The rod of an air cylinder carries the piston's force, up to 1,005 N of push and 844 N of pull, to a load with an M12x1.25 thread 24 mm long. Measured from its tip, a stack made of the piston between two cushion sleeves begins at 189.5 mm; the stack is 34 mm long with a 12 mm bore and must be held firmly on the rod. The sleeves are recessed at their outer ends, 16.25 mm wide and 29 mm deep. In between, the rod slides through a bronze bush and a lip seal, both for a 16 mm shaft, at 0.5 m/s on oil-free air, and is splashed with water. A fitter must be able to hold it with a spanner.

A long sliding shaft with a threaded end is turned from C45 bar. It is ground to 15.92 mm and hard chromed by 0.02 mm a side, for wear and against rust.

At 189.5 mm the rod steps down to 11.96 mm, and the sleeve's floor rests on that shoulder. The thin end is 31 mm long, 3 mm shorter than the stack, so an M8 screw and washer clamp the stack and do not bottom on the rod. At 20 Nm the screw pulls about 20 / (0.2 × 0.008) = 12.5 kN. The weakest section, around the M8 thread, has 62 mm² and sees about 200 MPa, which C45 bears.

The M12 thread ends in a 10.2 mm relief for the tool. There the working load gives only 1,005 / 82 = 12 MPa. Behind it, four flats 13 mm across and 7 mm long take the spanner.

The model, in CadQuery:

```python
"""Rod."""

import math

import cadquery as cq

M8, M8_CORE = 8, 6.8
M12F = 12
STROKE = 100
CAP_L = 32
SPIGOT_END = CAP_L + 6
ROD, ROD_OUT, ROD_THREAD_L, FLATS, FLATS_L = 15.92, 54, 24, 13, 7  # 16 f8 with its chrome
PISTON_L = 26
HUB = 12
BUMPER_SUNK = 2
BUMPER_H = 3.5
SPEAR_FLOOR = 6
PISTON_X = SPIGOT_END + BUMPER_H - BUMPER_SUNK + STROKE
HUB_X = (PISTON_X + BUMPER_SUNK, PISTON_X + PISTON_L - BUMPER_SUNK)
ROD_SHOULDER = ROD_OUT + HUB_X[0] - SPEAR_FLOOR
ROD_L = ROD_OUT + HUB_X[1] + SPEAR_FLOOR / 2
HOLE_DEPTH, HOLE_TAPPED, HOLE_POINT = 23, 19, 140  # piston bolt
HOLE_TIP = HOLE_DEPTH + M8_CORE / 2 * math.tan(math.radians(90 - HOLE_POINT / 2))
ROD_END = [(10.2, 0), (M12F, 0.9), (M12F, ROD_THREAD_L), (ROD - 1.2, ROD_THREAD_L), (ROD, ROD_THREAD_L + 1.2)]
ROD_RELIEF = (10.2, ROD_THREAD_L - 2.5, ROD_THREAD_L)  # run-out for the threading tool
ROD_SPIGOT = [(ROD, ROD_SHOULDER), (HUB - 0.04, ROD_SHOULDER), (HUB - 0.04, ROD_L - 1), (HUB - 1, ROD_L)]


def spin(line):
    """Revolves (diameter, z) points, closed to the axis."""
    line = [(0, line[0][1]), *line, (0, line[-1][1])]
    points = list(dict.fromkeys((d / 2, z) for d, z in line))
    return cq.Workplane("XZ").polyline(points).close().revolve(360, (0, 0, 0), (0, 1, 0))


root, z0, z1 = ROD_RELIEF
relief = cq.Workplane("XY", origin=(0, 0, z0)).circle(ROD).circle(root / 2).extrude(z1 - z0)

flats = (
    cq.Workplane("XY", origin=(0, 0, ROD_THREAD_L))
    .circle(ROD)
    .rect(FLATS, FLATS)
    .extrude(FLATS_L)
)

bolt_hole = spin([
    (M8, ROD_L),
    (M8, ROD_L - HOLE_TAPPED),
    (M8_CORE, ROD_L - HOLE_TAPPED),
    (M8_CORE, ROD_L - HOLE_DEPTH),
    (0, ROD_L - HOLE_TIP),
])

result = spin(ROD_END + ROD_SPIGOT).cut(relief).cut(flats).cut(bolt_hole)
```
